The back of a prosthetic hand needs a removable cover over its drives and controller, 40 a year, shaped like a hand and fit for daily knocks. From the wrist axis at the cuff, with x toward the little finger, y toward the palm and z toward the fingers, it meets the palm at y = 2 up to z = 62, and on a slope to y = -3 at z = 80 and beyond; M3 screws come from the palm side at (x, z) = (-20.5, 7), (22, 7), (-12.5, 86.5) and (6.5, 86.5). A wrist tongue, 28 by 22 mm, enters the cuff to z = 12, a 3 mm cable runs out of it toward the back near x = 2, plugs reach y = -18.5, and four knuckles, 14 to 15.5 mm wide with their backs at y = -10.6, come out round pins at (-23.5, 100.5), (-3, 108), (17, 100) and (35, 91).

The hand-shaped skin is printed in PLA, standing on its cuff, so that no support marks the back.

The wall is 2 mm over the drives. At its fullest the back lies at y = -25, which leaves about 4.5 mm above the plugs. The hollow runs only from z = 12.5 to 81. Both ends stay thick, and there the four screws find heat-set inserts in 6 mm deep holes.

The fingers bend only toward the palm, so the cover can reach over their roots. An arch over each knuckle leaves 0.6 mm a side, and the front edge follows the knuckles in scallops. That edge is rounded back toward the outside. The cuff has a pocket for the wrist's tongue and a passage for the cable beside it. A small web fills the gap between ring and little finger. Its corner at x = 27.5, z = 92 stands 0.56 mm from the little finger's knuckle. At x = 28 it would leave only 0.07 mm, where a printed cover may bind.

The model, in CadQuery:

```python
"""Hand cover."""

import math
import cadquery as cq

PLAY = 0.3  # between printed faces that move
FIT = 0.2  # between printed faces that are pushed together
LEAD_IN = 0.4
INSERT_L = 4  # heat-set inserts M2 and M3
FAR = 150  # reach of a cut that goes through everything
BACK_FLAT = 6.6
FINGER_Y = -4
FINGERS = {  # knuckle x and z, fan angle, inner and outer length, width at root, belly, middle joint and tip
    "Index": (-23.5, 100.5, -8.5, 34, 30, 14, 15.5, 14.5, 11),
    "Middle": (-3, 108, -0.5, 36, 37, 15.5, 16, 15.5, 12),
    "Ring": (17, 100, 5, 36, 34, 15, 16.5, 15, 12),
    "Little": (35, 91, 9, 29, 26.5, 14, 15, 14, 11.5),
}
HAND_WALL = 2
HAND_ROWS = [  # z, x0, x1, y0, y1, fullness of back and palm, depth of the grooves between the knuckles
    (0, -25, 29, -19.5, 19.5, 2.8, 2.8, 0), (2, -26, 30.5, -20.5, 20.5, 2.8, 2.8, 0), (6, -27, 31, -21, 21, 2.8, 2.9, 0),
    (10, -28.5, 32.5, -22, 22, 2.9, 3, 0), (14, -31.5, 35.5, -23, 23, 3.2, 3.3, 0), (20, -35, 38.5, -24.5, 25.5, 3.6, 3.9, 0),
    (28, -37.5, 41, -25, 27, 3.6, 4.4, 0), (40, -37, 43, -25, 27, 3.3, 4.4, 0), (50, -35.5, 44.5, -24.5, 27, 3, 4.2, 0),
    (56, -34, 45, -24, 25, 3, 3.8, 0), (62, -32, 45, -23.5, 21, 3, 3.4, 0), (68, -31.5, 44.5, -22, 17, 3, 3.2, 0),
    (76, -31.5, 44, -17.5, 13, 3.4, 3.2, 0), (84, -31.5, 43.5, -14.5, 10, 4, 3.4, 0.8), (92, -32, 43, -13.5, 7, 4.6, 3.6, 2.2),
    (100, -32, 42.5, -13, 6, 5, 3.8, 3.2), (115, -31.5, 42, -13, 5, 5, 4, 3.6)]
GROOVES, GROOVE_W = (-13.5, 7, 26.5), 4
PARTING = [(2, 62), (-3, 80)]  # y and z of the line between cover and palm
SCALLOPS = [  # x and z of the cover's edge
    [(-34, 97), (-30.5, 103), (-27, 105.5), (-21, 106.5), (-15, 107.5), (-9, 110.5), (-3, 112), (2, 110.5), (6, 108), (9, 106)],
    [(9, 106), (9.5, 103)], [(9.5, 103), (15, 103.5), (21, 102.5), (25, 99), (27.5, 93.5)],
    [(27.5, 93.5), (31, 95), (35, 95.5), (40, 94), (46, 88)]]
HEM = [(-17, 6), (-13, 0.9), (-11.8, 0), (-7, 0), (3, 0)]  # y, and how far the edge is rounded back there
WEB = [(25, 92), (25.5, 98), (28.5, 102), (27.5, 92)]  # between ring and little finger, clear of the little finger's knuckle
WEB_T = 3
ROOM_FROM, ROOM_TO = 12.5, 81
POST_L = 10
COVER_SCREWS = [(-20.5, 2, 7), (22, 2, 7), (-12.5, -3, 86.5), (6.5, -3, 86.5)]  # on the parting
STUB_W = 28
STUB_T = 22
STUB_H = 12


def section(z, x0, x1, y0, y1, n_back, n_palm, groove, spots):
    """A closed outline at height z. Fullness 2 is an ellipse, 5 nearly square; groove dents the back between the knuckles."""
    fine = []
    for k in range(401):
        c, s = math.cos(math.pi * (0.5 + k / 200)), math.sin(math.pi * (0.5 + k / 200))
        n = n_palm if s > 0 else n_back
        r = (abs(c) ** n + abs(s) ** n) ** (-1 / n)
        x = (x0 + x1) / 2 + (x1 - x0) / 2 * r * c
        dent = groove * (s < 0) * sum(math.exp(-((x - g) / GROOVE_W) ** 2) for g in GROOVES)
        fine.append((x, (y0 + y1) / 2 + ((y1 - y0) / 2 - dent) * r * s, z))
    run = [0]
    for a, b in zip(fine, fine[1:]):
        run.append(run[-1] + math.dist(a, b))
    points, i = [], 0
    for k in range(spots):
        s = run[-1] * k / spots
        while run[i + 1] <= s:
            i += 1
        t = (s - run[i]) / (run[i + 1] - run[i])
        points.append(cq.Vector(*(a + (b - a) * t for a, b in zip(fine[i], fine[i + 1]))))
    return cq.Wire.assembleEdges([cq.Edge.makeSpline(points, periodic=True, parameters=list(range(spots + 1)))])


def even(rows, count):
    """Rows at even steps, on curves that pass through the given ones and never overshoot them."""
    steps = [math.hypot(b[0] - a[0], max(abs(v - u) for u, v in zip(a[1:5], b[1:5]))) for a, b in zip(rows, rows[1:])]
    rates = [[(v - u) / h for u, v in zip(a, b)] for a, b, h in zip(rows, rows[1:], steps)]
    slopes = [rates[0], *([2 * p * q / (p + q) if p * q > 0 else 0 for p, q in zip(a, b)] for a, b in zip(rates, rates[1:])), rates[-1]]
    out = []
    for i in range(count):
        s, k = i * sum(steps) / (count - 1), 0
        while k < len(steps) - 1 and s > steps[k]:
            s, k = s - steps[k], k + 1
        t, h = s / steps[k], steps[k]
        out.append([(1 + 2 * t) * (1 - t) ** 2 * a + t * (1 - t) ** 2 * h * p + t * t * (3 - 2 * t) * b + t * t * (t - 1) * h * q
                    for a, b, p, q in zip(rows[k], rows[k + 1], slopes[k], slopes[k + 1])])
    return out


def inset(rows, wall):
    """The rows of the room inside a wall."""
    out = []
    for k, r in enumerate(rows):
        a, b = rows[max(k - 1, 0)], rows[min(k + 1, len(rows) - 1)]
        out.append((r[0], *(r[i] + wall * math.hypot(1, (b[i] - a[i]) / (b[0] - a[0])) * (1 if i % 2 else -1) for i in range(1, 5)), *r[5:]))
    return out


def body(rows, count, spots):
    """A smooth solid along Z through the rows."""
    return cq.Workplane(obj=cq.Solid.makeLoft([section(*r, spots) for r in even(rows, count)]))


def block(x0, x1, y0, y1, z0, z1):
    return cq.Workplane(origin=(x0, y0, z0)).box(x1 - x0, y1 - y0, z1 - z0, centered=False)


def across_x(points, x0, x1):
    """A prism along X on an outline of (y, z)."""
    return cq.Workplane("YZ", origin=(x0, 0, 0)).polyline(points).close().extrude(x1 - x0)


def above(runs, y, shift):
    """The closed outline of all that lies above a curve through runs of (x, z), which meet at corners."""
    runs = [[cq.Vector(x, y, z + shift) for x, z in run] for run in runs]
    a, b, out = runs[0][0], runs[-1][-1], cq.Vector(30, 0, 0)
    frame = [b, b + out, cq.Vector(b.x, y, FAR) + out, cq.Vector(a.x, y, FAR) - out, a - out, a]
    edges = [cq.Edge.makeSpline(run) if len(run) > 2 else cq.Edge.makeLine(*run) for run in runs]
    return cq.Wire.assembleEdges(edges + [cq.Edge.makeLine(p, q) for p, q in zip(frame, frame[1:])])


def insert_hole(at, d=3, depth=INSERT_L + 2):
    """The hole for a heat-set insert whose face lies at the place."""
    r = (d + 1) / 2
    x, y, z = at
    # a lead-in at the mouth of the hole
    mouth = cq.Solid.makeCone(r + 2 * LEAD_IN, r - LEAD_IN, 3 * LEAD_IN, cq.Vector(x, y + LEAD_IN, z), cq.Vector(0, -1, 0))
    return cq.Workplane("XZ", origin=at).circle(r).extrude(depth).union(cq.Workplane(obj=mouth))


KNUCKLES = {name: cq.Location((f[0], FINGER_Y, f[1]), (0, f[2], 0)) for name, f in FINGERS.items()}


def palm_side():
    (y0, z0), (y1, z1) = PARTING
    return across_x([(y0, -5), (y0, z0), (y1, z1), (y1, FAR), (60, FAR), (60, -5)], -60, 60)


def stub_pocket():
    return block(-STUB_W / 2 - FIT, STUB_W / 2 + FIT, -STUB_T / 2 - FIT, STUB_T / 2, -1, STUB_H + 1)


room = body(inset(HAND_ROWS, HAND_WALL)[1:-2], 24, 36).intersect(block(-60, 60, -30, 40, ROOM_FROM, ROOM_TO))
part = body(HAND_ROWS, 36, 56).cut(palm_side()).cut(room).cut(stub_pocket())
part = part.cut(cq.Workplane(obj=cq.Solid.makeLoft([above(SCALLOPS, y, -back) for y, back in HEM], True)))

for name, finger in FINGERS.items():  # an arch over each knuckle; the little finger's opens into the room behind it
    arch = (
        cq.Workplane(origin=(0, 15 - BACK_FLAT - 0.5, -POST_L - PLAY - HAND_WALL * (name == "Little")))
        .rect(finger[5] + 1.2, 30)
        .extrude(35)
        .edges("|Z")
        .fillet(5.8)
    )
    part = part.cut(cq.Workplane(obj=arch.val().moved(KNUCKLES[name])))
part = part.cut(cq.Workplane(obj=block(-14, 0, -4, 10, -5, 20).val().moved(KNUCKLES["Index"])))
part = part.cut(cq.Workplane(obj=block(0, 14, -4, 10, -5, 20).val().moved(KNUCKLES["Little"])))

part = part.union(cq.Workplane("XZ", origin=(0, PARTING[1][0], 0)).polyline(WEB).close().extrude(WEB_T))
part = part.cut(across_x([(0, 2), (-10, 2), (-19.5, 10), (-19.5, ROOM_FROM + 1), (0, ROOM_FROM + 1)], -4, 7))  # way of the harness
for at in COVER_SCREWS:
    part = part.cut(insert_hole(at))

result = part
```
